Dust and drips must stay out of the sensor room at the rear of a servo motor. The motor's rating, IP41, covers drips and solids from 1 mm up, but not dust. We need the seal between the room's rim and its flat lid.

Seen from the shaft axis:
- Rim: 65.3 mm across flats outside, with a recess in each corner whose flanks meet near (22.5, 22.5). The room's mouth comes to within about 3 mm of that outline.
- The lid is screwed down on four round lands, 5 mm across and 1 mm high, at (±28, ±16). They set the gap.
- In the middle an encoder, 28 mm across, rises to 0.5 mm below the lid.

The lid comes off for repairs, and the seal should be easy to put back. The housing reaches about 100 °C. 5,000 a year.

The lands fix the gap at 1 mm, so the seal has to be soft enough to close with four small screws. Closed-cell EPDM foam is; it bears 100 °C and doesn't soak up drips. A sheet of 1.5 mm is squeezed by a third.

It is cut in one stroke with a steel-rule die. The outline follows the rim but stays just inside it, at 65 mm across flats, so nothing sticks out to be caught. Four holes of 5 mm fit round the lands and hold the gasket in place while the lid goes on.

A strip only as wide as the rim, mostly under 3 mm, would flop about in a repairer's hands. So I leave the foam wider and cut a plain round opening of 44 mm. That clears the encoder's round case by 8 mm.

The part in build123d (millimetres):

```python
"""Gasket. Closed-cell foam, drawn at its free thickness; the cover squeezes it by a third"""

import math
from build123d import *

FLANGE = 66
FLAT_HALF = 20.2  # where a flat would meet the flank of a corner recess
RECESS_ROOT = 22.8  # where the two flanks of a recess would meet
EDGE_R = 3.5
ROOT_R = 3
LOBE = (16, 28)  # the middle of a lobe beside a corner recess
COVER_INSET = 0.5
LAND_D = 5
GASKET_T, GASKET_OPENING = 1.5, 44


def polar(radius, angle):
    return radius * math.cos(math.radians(angle)), radius * math.sin(math.radians(angle))


def turned(point, angle):
    x, y = polar(1, angle)
    return point[0] * x - point[1] * y, point[0] * y + point[1] * x


TIES = [turned(LOBE, a) for a in (0, 90, 180, 270)]
SPARE_LOBES = [turned((-LOBE[0], LOBE[1]), a) for a in (0, 90, 180, 270)]
COVER_SCREWS = TIES[1::2] + SPARE_LOBES[1::2]


def outline_corners(inset=0):
    """The body's twelve corners before rounding: x, y and the radius of each."""
    lean = math.atan2(RECESS_ROOT - FLAT_HALF, FLANGE / 2 - RECESS_ROOT)
    flat, edge = FLANGE / 2 - inset, FLAT_HALF - inset * math.tan(math.pi / 4 - lean / 2)
    root = RECESS_ROOT - inset / (math.cos(lean) + math.sin(lean))
    quarter = [((flat, edge), EDGE_R - inset), ((root, root), ROOT_R + inset), ((edge, flat), EDGE_R - inset)]
    return [(*turned(point, a), r) for a in (0, 90, 180, 270) for point, r in quarter]


def rounded(corners):
    """A face through corners (x, y, radius)."""
    with BuildSketch() as face:
        Polygon(*[c[:2] for c in corners], align=None)
        for x, y, r in corners:
            if r:
                fillet(face.vertices().sort_by_distance((x, y, 0))[0], r)
    return face.sketch


with BuildPart() as gasket:
    with BuildSketch():
        add(rounded(outline_corners(COVER_INSET)))
        Circle(GASKET_OPENING / 2, mode=Mode.SUBTRACT)
        with Locations(*COVER_SCREWS):
            Circle(LAND_D / 2, mode=Mode.SUBTRACT)
    extrude(amount=GASKET_T)

result = gasket.part
```
